- Stiff link between a robot's elbow fork and the blade that serves as its hand. Right and left arm, ten a year.
- Datum: underside of the fork's base (z = 0, arm downward) and the centre of its bolt circle; x points outward.
- Fork: M2 bolts at x −8, y 0, and at x ±5.7, y ±5.7.
- Blade: a flat 3 mm plate, 30 mm wide, lying against the link's outer face at x 12 and reaching 140 mm down. It has five windows, 17 mm wide and 19 mm high, centred 14, 39, 64, 89 and 114 mm down. M2 screws at 26.5, 51.5 and 76.5 mm down.
- A separate 4 mm brace stands on the mid-plane inside. It runs from the bolt at x −8 to the top blade screw and takes the sideways moment at the fork.
- Load: 22 N at the blade's tip, fore and aft or sideways.

The link must turn a flat joint under the fork into a flat seat for the blade. One piece of 2 mm 5052 sheet does it: a web at x 10 to 12, a tab bent in under the fork, and two ribs bent inward along the edges.

The tab's fold is only 22 mm wide. Fore and aft it sees 22 × 140 / (2 × 22²/6) = 19 MPa. Sideways it would be 210 MPa, over the sheet's yield, which is why the brace has to carry that direction. The web is left flat in the middle to seat it.

The ribs are deepest at the elbow, 26.5 mm, where the bending is greatest. Further down they are 15.5 to 21 mm deep, and they run out to 8.5 mm at the lower end, 105 mm down. The piece is symmetrical fore and aft, so one shape fits both arms. Fields of small diamond holes pattern the web.

CAD program (CadQuery, mm):

```python
"""Forearm. Channel with two shaped ribs; its top tab lies under the elbow yoke at z = 0, and the web faces +x."""

import math
import cadquery as cq

SMALL_CIRCLE = 16
CLEAR = {2: 2.2, 2.5: 2.7, 3: 3.2}
SHEET = 2
BEND = 2 * SHEET
FOREARM_W, FOREARM_WEB, FOREARM_L, FOREARM_TAB, RIB_START = 30, 12, 105, (-11, 22), 4.5
RIB_OUTLINE = [(8.5, RIB_START), (8.5, 0.5), (26.5, 0.5), (26.5, 7), (15.5, 14), (15.5, 52), (21, 66), (10, 102), (8.5, FOREARM_L)]   # height from the web's outer face, way down the arm
WINDOW_COUNT, WINDOW_FIRST, WINDOW_PITCH = 5, 14, 25
BLADE_SCREWS = [WINDOW_FIRST + (k + 0.5) * WINDOW_PITCH for k in range(3)]
MESH_COUNT, MESH_PITCH, MESH_DIAGONAL = 3, 5.7, 2.85


def polar(radius, angle):
    return radius * math.cos(math.radians(angle)), radius * math.sin(math.radians(angle))


SQUARE = range(45, 360, 90)


def fold(plane, centre):
    """The section of a right-angle bend about its centre."""
    return (
        cq.Workplane(plane, origin=centre)
        .moveTo(BEND, 0)
        .threePointArc(polar(BEND, 45), (0, BEND))
        .lineTo(0, SHEET)
        .threePointArc(polar(SHEET, 45), (SHEET, 0))
        .close()
    )


inner, flat = FOREARM_WEB - SHEET, FOREARM_W - 2 * BEND

# web, with staggered fields of diamond holes between the screws
web = (
    cq.Workplane("XY")
    .box(SHEET, flat, FOREARM_L - BEND, centered=(False, True, False))
    .translate((inner, 0, -FOREARM_L))
)
for k in range(WINDOW_COUNT - 1):
    middle = (inner, 0, -WINDOW_FIRST - k * WINDOW_PITCH - 1)
    for n in (MESH_COUNT, MESH_COUNT - 1):
        web = web.cut(
            cq.Workplane("YZ", origin=middle)
            .rarray(MESH_PITCH, MESH_PITCH, n, n)
            .polygon(4, MESH_DIAGONAL)
            .extrude(SHEET)
        )
web = web.cut(
    cq.Workplane("YZ", origin=(inner, 0, 0))
    .pushPoints([(0, -s) for s in BLADE_SCREWS])
    .circle(CLEAR[2] / 2)
    .extrude(SHEET)
)

# top tab and its bend
tab = (
    cq.Workplane("XY")
    .box(inner - SHEET - FOREARM_TAB[0], FOREARM_TAB[1], SHEET, centered=(False, True, False))
    .translate((FOREARM_TAB[0], 0, -SHEET))
    .cut(
        cq.Workplane("XY")
        .pushPoints([polar(SMALL_CIRCLE / 2, a) for a in (180, *SQUARE)])
        .circle(CLEAR[2] / 2)
        .extrude(-SHEET)
    )
    .union(fold("XZ", (inner - SHEET, 0, -BEND)).extrude(FOREARM_TAB[1] / 2, both=True))
)

# shaped rib and its bend
rib = (
    cq.Workplane("XZ", origin=(0, FOREARM_W / 2, 0))
    .polyline([
        (inner - SHEET, -RIB_START),
        *[(FOREARM_WEB - h, -s) for h, s in RIB_OUTLINE],
        (inner - SHEET, -FOREARM_L),
    ])
    .close()
    .extrude(SHEET)
    .edges("|Y")
    .filter(lambda e: e.Center().x < inner - SHEET - 1)
    .fillet(1.2)
    .union(fold("XY", (inner - SHEET, flat / 2, -FOREARM_L)).extrude(FOREARM_L - RIB_START))
)

result = web.union(tab).union(rib).union(rib.mirror("XZ"))
```
